- One of three planet gears in the first stage of a wheel drive.
- Meshes with a 12-tooth sun, module 0.8, 20 degrees, profile shift +0.4, and with a fixed 72-tooth ring. Its axis is 16.8 mm from the sun's.
- Runs on a drawn-cup needle bearing, 6 x 10 x 9 mm, which is pressed into it.
- Stands between a thrust washer and a pin head, 9.3 mm apart.
- The sun carries 4 Nm at peak, shared by three planets, in both directions. The planet turns at about 1,000 rpm on its pin.
- Greased and sealed in; five years of two-shift work.
- 1,800 a year.

With 12 teeth on the sun and a 16.8 mm centre distance, the planet has 30 teeth. A shift of -0.4 balances the sun's +0.4 and keeps that distance. At this shift undercut begins below 24 teeth, so 30 are safe.

Each mesh carries 4 / 3 / 0.0048 = 280 N. The teeth load on both flanks in every turn, which calls for hardened steel: 16MnCr5, turned, hobbed and case hardened. They are only about 1 mm thick at the pitch circle, so the case is kept to 0.2 mm and the core stays tough.

The width is 9 mm, the bearing's own length, and leaves 0.3 mm of end play.

The bore is ground to 9.985 mm, because a drawn cup gets its true size from its seat. About 5.7 mm of metal remains between bore and tooth roots, so the press fit hardly moves the teeth.

The part in CadQuery (millimetres):

```python
"""Planet."""

import math
import cadquery as cq

EDGE = 0.5  # chamfer on edges and lead-ins
PRESSURE_ANGLE = 20
M1 = 0.8
PLANET_Z = 30
SHIFT1 = 0.4
BACKLASH1 = 0.05
PLANET_NEEDLE = (6, 10, 9)
PLANET_W = 9
CUP_PRESS = 0.015  # the seats of the drawn cups are N6


def polar(r, angle):
    return r * math.cos(math.radians(angle)), r * math.sin(math.radians(angle))


def corners(rows):
    """(diameter, z[, chamfer]) rows as (radius, z) points, with the chamfers cut."""
    points, out = [cq.Vector(d / 2, z) for d, z, *_ in rows], []
    for k, (p, row) in enumerate(zip(points, rows)):
        out += [p + (q - p).normalized() * row[2] for q in (points[k - 1], points[(k + 1) % len(rows)])] if len(row) > 2 else [p]
    return [(p.x, p.y) for p in out]


def tooth_half(m, z, shift, backlash, r):
    """Half the angle that an involute tooth fills at radius r, in degrees."""
    alpha = math.radians(PRESSURE_ANGLE)
    at = math.acos(min(m * z / 2 * math.cos(alpha) / r, 1))
    return math.degrees((math.pi / 2 + 2 * shift * math.tan(alpha) - backlash / m) / z + math.tan(alpha) - alpha - math.tan(at) + at)


def tip_d(m, z, shift=0):
    return m * (z + 2 + 2 * shift)


def tooth_gaps(m, z, shift, backlash, at, height):
    """The gaps of a hobbed spur gear, from height at upwards; a tooth stands on +x."""
    root, tip = m * (z / 2 - 1.25 + shift), tip_d(m, z, shift) / 2 + 0.05
    start = max(root + 0.3 * m, m * z / 2 * math.cos(math.radians(PRESSURE_ANGLE)))
    left, right = ([polar(r, side * (180 / z - tooth_half(m, z, shift, backlash, r))) for r in (start, 0.6 * start + 0.4 * tip, tip)] for side in (1, -1))
    gap = (
        cq.Workplane("XY", origin=(0, 0, at))
        .moveTo(*right[0])
        .threePointArc((root, 0), left[0])
        .threePointArc(left[1], left[2])
        .lineTo(tip + m, 0)
        .lineTo(*right[2])
        .threePointArc(right[1], right[0])
        .close()
        .extrude(height)
        .val()
    )
    return cq.Workplane("XY").polarArray(0, 180 / z, 360, z).eachpoint(lambda loc: gap.moved(loc))


def gear_blank(bore, tip, width):
    return [(bore, 0, 0.3), (tip, 0, EDGE), (tip, width, EDGE), (bore, width, 0.3)]


PLANET = gear_blank(PLANET_NEEDLE[1] - CUP_PRESS, tip_d(M1, PLANET_Z, -SHIFT1), PLANET_W)

result = (
    cq.Workplane("XZ")
    .polyline(corners(PLANET))
    .close()
    .revolve(360, (0, 0, 0), (0, 1, 0))
    .cut(tooth_gaps(M1, PLANET_Z, -SHIFT1, BACKLASH1, -1, PLANET_W + 2))
)
```
